A servo reads its own angle with a potentiometer under the output shaft. The two axes line up only to about a tenth of a millimetre, yet any looseness between them shows up as hunting at the horn. Design the link.

The output shaft has a downward-facing slot with round ends, 7 mm long, 4.6 mm wide and 2.2 mm deep, with a 0.5 mm radius where its walls meet its ceiling. The potentiometer's shaft, 3 mm in diameter with two flats 2 mm apart, reaches 2 mm into it along the same axis. There it can lean about 0.1 mm to any side, within the play of its bush. The link is pushed onto this shaft first, and the output is then lowered over it by hand. It swings 60° each way, many times a minute, and carries only the potentiometer's friction. Grease gets everywhere. We need 3,000 a year.

Acetal is springy, slides well and doesn't mind grease, and the part is simple to mould.

The body is 6.7 × 4.5 × 2 mm. Along the slot it has 0.3 mm of freedom, 0.15 mm each way, which takes up the misalignment in that direction. Across the slot it has none, so there the potentiometer's shaft leans by the tenth of a millimetre, which doesn't turn it. Across the slot any play would become an angle error, so four small ribs, 0.8 mm in diameter, stand out to 4.7 mm and are crushed by 0.05 mm a side as the output comes down. They stop short of the top, where a 0.3 mm chamfer leads the link into the slot and clears the radius at its ceiling.

The hole copies the potentiometer's shaft but is 0.08 mm tighter, both round and across the flats, so it grips without play.

One end has a flat, 0.5 mm deep. The gate is there, and its stub stays clear of the slot's end.

The part in CadQuery (millimetres):

```python
"""Sensor coupling."""

import cadquery as cq

LEAD_IN = 0.3
COUPLING_L, COUPLING_W, COUPLING_H, CRUSH_RIB_D = 7, 4.6, 2, 0.8  # length and width of the output shaft's slot, height of the coupling, diameter of a rib
COUPLING_FLOAT, COUPLING_PRESS, COUPLING_RIB_X, COUPLING_GRIP = 0.3, 0.1, 0.8, 0.08  # free lengthwise, without backlash across
GATE_FLAT = 0.5  # off one end of the coupling, as room for the stub of its gate
POT_SHAFT_D = 3
POT_FLATS = 2

gate = (
    cq.Workplane("XY")
    .center((COUPLING_L - COUPLING_FLOAT) / 2, 0)
    .rect(2 * GATE_FLAT, COUPLING_W)
    .extrude(COUPLING_H)
)
coupling = (
    cq.Workplane("XY")
    .slot2D(COUPLING_L - COUPLING_FLOAT, COUPLING_W - COUPLING_PRESS)
    .extrude(COUPLING_H)
    .cut(gate)
    .faces(">Z")
    .edges()
    .chamfer(LEAD_IN)
)

# four crush ribs fill the slot
ribs = (
    cq.Workplane("XY")
    .rarray(2 * COUPLING_RIB_X, COUPLING_W + COUPLING_PRESS - CRUSH_RIB_D, 2, 2)
    .circle(CRUSH_RIB_D / 2)
    .extrude(COUPLING_H - 2 * LEAD_IN)
)

pot_shaft = (
    cq.Workplane("XY")
    .circle((POT_SHAFT_D - COUPLING_GRIP) / 2)
    .extrude(COUPLING_H)
    .intersect(cq.Workplane("XY").rect(POT_SHAFT_D, POT_FLATS - COUPLING_GRIP).extrude(COUPLING_H))
)

result = coupling.union(ribs).cut(pot_shaft)
```
